This body carries the jaws and spiral ring of a small three-jaw chuck for milling. Heights count from its back.

- It screws onto an M14 x 1 nose, 15 mm long, whose first 4 mm are a plain 13.98 mm register.
- The ring, bored 25 mm, turns on it at 5 to 13 mm and must stay on. Its spiral fills radii 15.8 to 29.2 mm, up to 17.5 mm.
- Three jaws, 120 degrees apart and 9.96 mm wide, slide out past the rim. Grooves at 20 to 23.3 mm narrow them to 6.1 mm; their teeth reach down to 15.7 mm.
- Each jaw grips with 500 N, up to 37 mm high.
- The jaws differ, and each needs its own place marked.
- The face takes 300 N sideways and stays below the jaws' steps at 28.5 mm.
- A 4.9 mm bar tightens it on the nose.
- Chips and coolant; 1,500 a year.

Three jaws must slide truly while the whole chuck hangs on one M14 nose. The body is turned from ductile iron, which is tougher than grey iron in the thin guide ribs, and its guides are milled.

Each guide has two ribs, 3.3 mm high and 6.5 mm apart, that reach into the jaw's grooves. They resist the jaw's tipping, up to 500 N × (37 − 17) mm = 10 N m. The guides are open at the rim, so the T-slot cutter runs out and the jaws can be taken out.

The ring turns on a 24.98 mm hub, held by a circlip with at most 0.15 mm of end play.

The thread's mouth is bored plain for the register. Three 5 mm bar holes lie between the jaws, where the iron is solid. One to three dots mark the guides.

The part in CadQuery (millimetres):

```python
"""Chuck body. The mouth of the thread is bored plain, for the nose's register."""

import cadquery as cq

FIT = 0.02
END_PLAY = 0.05
EDGE = 0.5  # broken edges
CLIP_SLOT = 1.3
NOSE_D = 14
CHUCK_D, CHUCK_H, CHUCK_EDGE, CHUCK_BORE = 65, 26, 1.3, 15
SCROLL_Z, SCROLL_T, BAR_D, BAR_DEPTH, BAR_Z = 5, 8, 5, 10, 21.4
SCROLL_TOP = SCROLL_Z + SCROLL_T
BODY_Z = SCROLL_TOP + END_PLAY
JOURNAL_D, CLIP_D = 25, 23.9  # DIN 471 circlip 25 x 1.2
CAVE_R, CAVE_Z = (15.4, 29.6), 17.8  # room for the spiral
GUIDE_W, GUIDE_Z, GUIDE_ROOM, RIB_GAP, RIB_Z = 10, 15.5, 11, 6.5, (20, 23.3)
DOT_D = 1.2
DOT_PITCH = 2
GUIDE_DOTS = (28, 8)
JAW_ANGLES = 0, 120, 240
BAR_ANGLES = [angle + 60 for angle in JAW_ANGLES]  # holes for the tommy bars, between the jaws


def turned(part, angle):
    return part.rotate((0, 0, 0), (0, 0, 1), angle)


def dots(number):
    """Where the dots of that jaw stand in their row."""
    return [(k - (number - 1) / 2) * DOT_PITCH for k in range(number)]


chuck_r = CHUCK_D / 2
journal_r = (JOURNAL_D - FIT) / 2

body = (
    cq.Workplane("XZ")
    .polyline([
        (NOSE_D / 2 + EDGE, 0),
        (journal_r - EDGE, 0),
        (journal_r, EDGE),
        (journal_r, SCROLL_Z - CLIP_SLOT),
        (CLIP_D / 2, SCROLL_Z - CLIP_SLOT),
        (CLIP_D / 2, SCROLL_Z),
        (journal_r, SCROLL_Z),
        (journal_r, BODY_Z),
        (CAVE_R[0], BODY_Z),
        (CAVE_R[0], CAVE_Z),
        (CAVE_R[1], CAVE_Z),
        (CAVE_R[1], BODY_Z),
        (chuck_r, BODY_Z),
        (chuck_r, CHUCK_H - CHUCK_EDGE),
        (chuck_r - CHUCK_EDGE, CHUCK_H),
        (CHUCK_BORE / 2, CHUCK_H),
        (CHUCK_BORE / 2, GUIDE_Z),
        (NOSE_D / 2, GUIDE_Z),
        (NOSE_D / 2, EDGE),
    ])
    .close()
    .revolve(360, (0, 0), (0, 1))
)

# guides for the jaws
for width, z0, z1 in (GUIDE_ROOM, GUIDE_Z, RIB_Z[0]), (RIB_GAP, *RIB_Z), (GUIDE_W, RIB_Z[1], CHUCK_H):
    slot = cq.Workplane("XY", origin=(0, 0, z0)).box(CHUCK_D, width, z1 - z0, centered=(False, True, False))
    for angle in JAW_ANGLES:
        body = body.cut(turned(slot, angle))

# a drilled hole with its point and a countersunk mouth
bar_hole = (
    cq.Workplane("XZ", origin=(0, 0, BAR_Z))
    .polyline([
        (chuck_r + 2, 0),
        (chuck_r + 2, BAR_D / 2 + EDGE),
        (chuck_r, BAR_D / 2 + EDGE),
        (chuck_r - EDGE, BAR_D / 2),
        (chuck_r - BAR_DEPTH, BAR_D / 2),
        (chuck_r - BAR_DEPTH - 0.3 * BAR_D, 0),
    ])
    .close()
    .revolve(360, (0, 0), (1, 0))
)
for angle in BAR_ANGLES:
    body = body.cut(turned(bar_hole, angle))

dot = cq.Solid.makeCone(0, DOT_D / 2, 0.3 * DOT_D, pnt=cq.Vector(0, 0, -0.3 * DOT_D))
for k, angle in enumerate(JAW_ANGLES):
    row = (
        cq.Workplane("XY", origin=(0, 0, CHUCK_H))
        .pushPoints([(GUIDE_DOTS[0] - DOT_PITCH + x, GUIDE_DOTS[1]) for x in dots(k + 1)])
        .eachpoint(lambda loc: dot.moved(loc))
    )
    body = body.cut(turned(row, angle))

result = body
```
